Pull on an optical cord has to reach the plug's moulded rear cap through this core, round which the cap is moulded. From the core's front face, on which a spring (2.5 mm outside, 1.74 mm inside) presses with up to 7.4 N, the plug's housing ends at 1.7 mm; the cap is 5 mm square from 1.85 to 3.8 mm and 3.7 mm square on to 8.7 mm. Behind that, a sleeve is crimped over aramid yarn from 9.6 mm on, closing to 2.7 mm; the cord's jacket starts at 14.5 mm. A 1.4 mm guide tube, 1.55 mm at its stretched front, slides through the middle by 1.2 mm. Loads are 50 N straight and 15 N sideways, the latter 16.6 mm behind the front face; the cap's mould must slide off over the rear end. Yearly number: 400,000.

The side load settles the material. Where the tube leaves the cap, the moment is 15 x 7.9 = 119 N·mm. At 2.7 mm outside and 1.8 mm inside, its section modulus is 1.55 mm³, so it sees 76 MPa: too much for nylon. Brass bears even the 144 MPa possible at the housing's end. I turn it from free-cutting brass and plate it with nickel.

The 1.8 mm bore clears the guide tube's thickest part by 0.12 mm all round and leaves a seat for the spring. A rim, 3.4 mm in diameter and 0.8 mm long, lies inside the cap's thick part at 2.4 mm. It bears the straight pull with 50 / 3.35 = 15 MPa. A knurl behind it stops turning.

At 13.1 mm length, 3.5 mm of post lies under the crimp. Two grooves there, 0.8 mm wide and 0.125 mm deep, take the yarn. They are cut in, so nothing stands proud and the mould's slide passes.

The model, in FreeCAD:

```python
"""LC anchor tube."""

import FreeCAD as App
import Part
from FreeCAD import Vector

CORD_D = 3
CRIMP_BORE = CORD_D - 0.3
ANCHOR_D, ANCHOR_BORE, ANCHOR_L, RIM_D, RIM_X, RIM_L = CRIMP_BORE, 1.8, 13.1, 3.4, 2.4, 0.8
YARN_GROOVE_XS, YARN_GROOVE_W, YARN_GROOVE_D = (10.4, 11.7), 0.8, 2.45


def tube(x, outside, bore, length):
    start, axis = Vector(x, 0, 0), Vector(1, 0, 0)
    return Part.makeCylinder(outside / 2, length, start, axis).cut(
        Part.makeCylinder(bore / 2, length, start, axis))


# Behind its rim it is knurled, against turning in the rear cap; drawn plain
part = tube(0, ANCHOR_D, ANCHOR_BORE, ANCHOR_L).fuse(tube(RIM_X, RIM_D, ANCHOR_BORE, RIM_L))
for x in YARN_GROOVE_XS:  # grooves that take the yarn
    part = part.cut(tube(x, RIM_D, YARN_GROOVE_D, YARN_GROOVE_W))

result = part.removeSplitter()
Part.show(result)
```
